This door closes the battery bay in the underside of a floor robot. x runs along the bay from the robot's centreline, z up from the floor, in mm.
- Recess in the underside: x -35.75 to 40.75, 21.5 wide, from z 4 to 5.5. The door must lie flush at z 4.
- The battery, 19 in diameter and 39 g, hangs down to z 5.6.
- At x 40.75 the recess wall has a window 8.6 wide, z 6 to 9, open 2 deep. Over the same width, the recess's roof is cut away from x 36.55 to the window, up to z 7.8.
- At the other end a boss at x -44, face at z 8.5, takes a 2.3 x 8 tapping screw with a 4.4 head. The hollow under it is 9 wide and starts at x -51. Between boss and recess is a pocket, x -41.1 to -34, 10 wide, up to z 13.6.
- The user opens it with one screwdriver and a fingernail. Nothing may stand below z 4.
- 200,000 a year.

One screw has to hold the whole door, so the far end hooks in. An 8 mm wide tongue reaches 2 mm past the plate's edge into the window; the user enters it first and swings the door shut.

The plate is 76 x 21 x 1.5 mm. That fills the recess with 0.25 mm all round and stops 0.1 below the battery. It is moulded in ABS without slides, as the mould reaches under the tongue and into the loop from the outer face.

The screw's tab reaches up to z 8.5, 3 mm above the plate. A U-shaped loop, 1.2 mm thick and standing to z 13 in the pocket, joins the two. It can flex, so the screw pulls the tab onto its boss while the plate still lies flat. The screw's head sits in a 4.8 mm counterbore up to z 7.1, which hides it above the outer face. A slot of 1.2 x 10 mm near that end takes the fingernail.

The model, in FreeCAD:

```python
"""Battery door."""

import math

import FreeCAD as App
import Part
from FreeCAD import Vector

RIB_DRAFT = 0.6
WALL, RIB = 1.5, 1.2
SCREW_D = 2.3
CLEAR_D = 2.6
BASE_Z = 4
PLATE_Z = 6
DOOR_X = 2.5
DOOR_L = 76
DOOR_W = 21
DOOR_SCREW_X = -44
LATCH_W = 8
LATCH_GAP = 4
NAIL_X = -31.5
LATCH_Z, LATCH_TAB_Z, LATCH_SEAT_Z, TONGUE_W = 13, 8.5, 7.1, 8
DOOR_X0 = DOOR_X - DOOR_L / 2
DOOR_X1 = DOOR_X + DOOR_L / 2


def lean(height):
    """How far a drafted wall leans in over its height."""
    return height * math.tan(math.radians(RIB_DRAFT))


def drafted(x0, x1, width, z0, z1, radius):
    """A block from x0 to x1, centred on y; its walls lean in by the draft angle.

    The two top edges along y are rounded.
    """
    d = lean(z1 - z0)
    y = width / 2
    # makeWedge tapers along y, so the block is turned upright
    block = Part.makeWedge(x0, z0, -y, -y + d, x0 + d, x1, z1, y, y - d, x1 - d)
    block = block.rotated(Vector(0, 0, 0), Vector(1, 0, 0), 90)
    edges = [e for e in block.Edges
             if e.CenterOfMass.z > z1 - 0.01 and abs(e.CenterOfMass.y) < 0.01]
    return block.makeFillet(radius, edges)


u_x, u_r = DOOR_X0 - LATCH_GAP / 2, LATCH_GAP / 2 + RIB

plate = Part.makeBox(DOOR_L, DOOR_W, WALL, Vector(DOOR_X0, -DOOR_W / 2, BASE_Z))
corners = [e for e in plate.Edges if abs(e.CenterOfMass.z - BASE_Z - WALL / 2) < 0.01]
plate = plate.makeFillet(WALL, corners)
plate = plate.cut(Part.makeBox(1.2, 10, WALL + 2, Vector(NAIL_X - 0.6, -5, BASE_Z - 1)))

# U-shaped latch that carries the screw's tab
loop = drafted(u_x - u_r, u_x + u_r, LATCH_W, BASE_Z + 1, LATCH_Z, u_r - 0.3)
latch_gap = drafted(DOOR_X0 - LATCH_GAP, DOOR_X0, LATCH_W + 2,
                    BASE_Z + 1, LATCH_Z - RIB, LATCH_GAP / 2 - 0.3)
loop = loop.cut(latch_gap)

# screw tab: a half-round end and a straight part that runs into the latch
tab_h = LATCH_TAB_Z - BASE_Z - 1
tab_r = LATCH_W / 2 - 0.2
tab_top_r = tab_r - lean(tab_h)
tab_end = Part.makeCone(tab_r, tab_top_r, tab_h,
                        Vector(DOOR_SCREW_X, 0, BASE_Z + 1), Vector(0, 0, 1), 180)
tab_end = tab_end.rotated(Vector(DOOR_SCREW_X, 0, 0), Vector(0, 0, 1), 90)
section = Part.makePolygon([
    Vector(DOOR_SCREW_X, -tab_r, BASE_Z + 1),
    Vector(DOOR_SCREW_X, tab_r, BASE_Z + 1),
    Vector(DOOR_SCREW_X, tab_top_r, LATCH_TAB_Z),
    Vector(DOOR_SCREW_X, -tab_top_r, LATCH_TAB_Z),
    Vector(DOOR_SCREW_X, -tab_r, BASE_Z + 1),
])
tab = Part.Face(section).extrude(Vector(u_x - u_r + 0.5 - DOOR_SCREW_X, 0, 0))

door = plate.multiFuse([loop, tab_end, tab]).removeSplitter()
door = door.cut(Part.makeCylinder(SCREW_D + 0.1, 3, Vector(DOOR_SCREW_X, 0, LATCH_SEAT_Z - 3)))
door = door.cut(Part.makeCylinder(CLEAR_D / 2, 3, Vector(DOOR_SCREW_X, 0, LATCH_SEAT_Z)))

# tongue
points = [(-1.6, -0.6), (0, -0.6), (0, 0.1), (1.4, 0.1), (2, 0.5), (2, 1.3), (-1.6, 1.3)]
profile = [Vector(DOOR_X1 + x, -TONGUE_W / 2, PLATE_Z + z) for x, z in points]
tongue = Part.Face(Part.makePolygon(profile + profile[:1])).extrude(Vector(0, TONGUE_W, 0))

result = door.fuse(tongue).removeSplitter()
Part.show(result)
```
